- Twelve per cart, 144 a year: lugs that hold the 50 mm end pins of a scissor lift, in pairs, one each side of an arm.
- Datum: the pin's axis. In both uses a box beam's upright face stands 105 mm behind it.
- Eight sit on chassis beams. That face runs from 113 mm below the axis to 90 mm above, with corners of 19 mm radius.
- Four hang under the deck. There the deck plate lies 92 mm above the axis and can be welded to.
- Load per pin, shared by two lugs: 60 kN away from the beam and 30 kN upright at full load; 87 and 44 kN if the lift stalls.
- The pin must not turn: an 80 × 30 mm keeper bears in its slot, on two M10 screws 50 mm apart and 35 mm from the axis.
- The finished frames are too large to bore.

One shape can serve both places if it is turned over. The plate runs 92 mm to one side of the axis: under the deck that edge meets the deck plate, and on the chassis it brings the root down to the end of the beam's flat face, close to its lower flange, where the thin wall is best supported.

The outline is 165 × 152 mm with one corner rounded to 60 mm. In 19 mm S355 the root sees under 60 MPa even in a stall, and the pin bears at about 51 MPa. The beam's wall is the critical place, not the lug.

Since the frames cannot be bored, each lug is laser-cut, bored to 50.3 mm and drilled for its keeper first, then welded in on a mandrel. The extra 0.3 mm lets the pin enter lugs that have moved slightly in welding.

The model, in build123d:

```python
"""Pivot lug, its origin on the pin's axis. On the chassis -y is down, and the root at -x ends just above the beam's lower corner; under the deck -y is up, and that edge is welded to the plate."""

from build123d import *

T19 = 19.05
MANDREL_PLAY = 0.3  # a fixed pin in lugs that are bored first and then welded in on a mandrel
LEAD = 1  # lead-in chamfer
END_PIN = 50
LUG_R = 60
LUG_REACH = 105
KEEPER_W = 30
KEEPER_PITCH = 50
KEEPER_BITE = 5
PIN_DROP = 92


def keeper_offset(pin):
    """From a pin's axis to its keeper's screws."""
    return pin / 2 - KEEPER_BITE + KEEPER_W / 2


def keeper_holes(pin, turn=0, out=0):
    """A keeper's two screws, on the +y side of the pin, then turned about it."""
    spots = [Vector(i * KEEPER_PITCH / 2, keeper_offset(pin) + out).rotate(Axis.Z, turn) for i in (-1, 1)]
    return [(p.X, p.Y) for p in spots]


with BuildPart() as part:
    with BuildSketch() as outline:
        with Locations((-LUG_REACH, -PIN_DROP)):
            Rectangle(LUG_REACH + LUG_R, PIN_DROP + LUG_R, align=Align.MIN)
        fillet(outline.vertices().sort_by_distance((LUG_R, LUG_R, 0))[0], LUG_R)
    extrude(amount=T19)
    Hole((END_PIN + MANDREL_PLAY) / 2)
    chamfer(part.edges(Select.LAST).filter_by(GeomType.CIRCLE), LEAD)
    with Locations(*keeper_holes(END_PIN)):
        Hole(10 / 2)  # M10

result = part.part
```
